- Seals a sliding stem against thick silicone at 1 MPa, coming from one side only.
- Stem: 4.96 mm, ground and polished, moving 5 mm back and forth 60 times a minute.
- Housing: a plain 9 mm bore. A flat guide washer with a 5 mm bore backs the ring on the dry side.
- Axial room: 3 mm, shared with a bought fluoroelastomer O-ring of 6.5 mm bore and 1.5 mm cord. This seals the housing and must keep the ring on the stem as it wears.
- Two sit in a row. The washer between them, 5.3 mm across its bore's mouth, pushes on the rear one with up to 44 N.
- The O-ring is pushed on by hand from the glue side and must not be cut.
- No adjustment in service. Wiped with white spirit.
- 3,000 a year; there is no tooling for moulded seals.

A lip that slides on a polished stem without adjustment suggests PTFE, turned from bar since there is no mould.

The ring is 3 mm long. A heel of 8.94 mm, 1 mm thick, fills the housing bore and rests on the washer. Ahead of it stands a lip 6.5 mm outside and about 0.8 mm thick, pointing at the glue. Its bore narrows from 5 to 4.86 mm, so the tip is 0.1 mm tight on the stem.

The O-ring lies round the lip. It has (9 − 6.5)/2 = 1.25 mm of room for a 1.5 mm cord, so it is squeezed by 0.25 mm, presses the lip inward and seals the housing.

To let it slide on, the lip's outside ends in a 20° lead-in, 0.5 mm long (twice the squeeze), with both edges rounded to 0.2 mm. The rear ring's lip end takes 44 N on 5 mm², or 9 MPa; creep is to be tested.

The part in CadQuery (millimetres):

```python
"""Packing ring."""

from math import radians, tan
import cadquery as cq

PILOT_PLAY = 0.06  # on diameter, taken off the heel
BOX_D = 9
GUIDE_BORE = 5
STEM_D = GUIDE_BORE - 0.04
PACKING_D = BOX_D - PILOT_PLAY
PACKING_HEEL = 1
PACKING_L = 3
LIP_D, LIP_BORE, LIP_L = 6.5, STEM_D - 0.1, 1.5
LIP_LEAD_L, LIP_LEAD_ANGLE, LIP_LEAD_R = 0.5, 20, 0.2  # the O-ring's lead-in to ISO 3601-2, twice as long as its squeeze, edges rounded
LIP_END_D = LIP_D - 2 * LIP_LEAD_L * tan(radians(LIP_LEAD_ANGLE))

PACKING_BORE = [(GUIDE_BORE, 0), (GUIDE_BORE, PACKING_L - LIP_L), (LIP_BORE, PACKING_L)]
PACKING_LIP = [(LIP_D, PACKING_HEEL), (LIP_D, PACKING_L - LIP_LEAD_L), (LIP_END_D, PACKING_L)]

section = [(PACKING_D, 0), (PACKING_D, PACKING_HEEL), *PACKING_LIP, *reversed(PACKING_BORE)]

ring = (
    cq.Workplane("XZ")
    .polyline([(d / 2, z) for d, z in section])
    .close()
    .revolve(360, (0, 0), (0, 1))
)

# both edges of the lead-in cone
result = ring.faces("%CONE").faces(">Z").edges("%CIRCLE").fillet(LIP_LEAD_R)
```
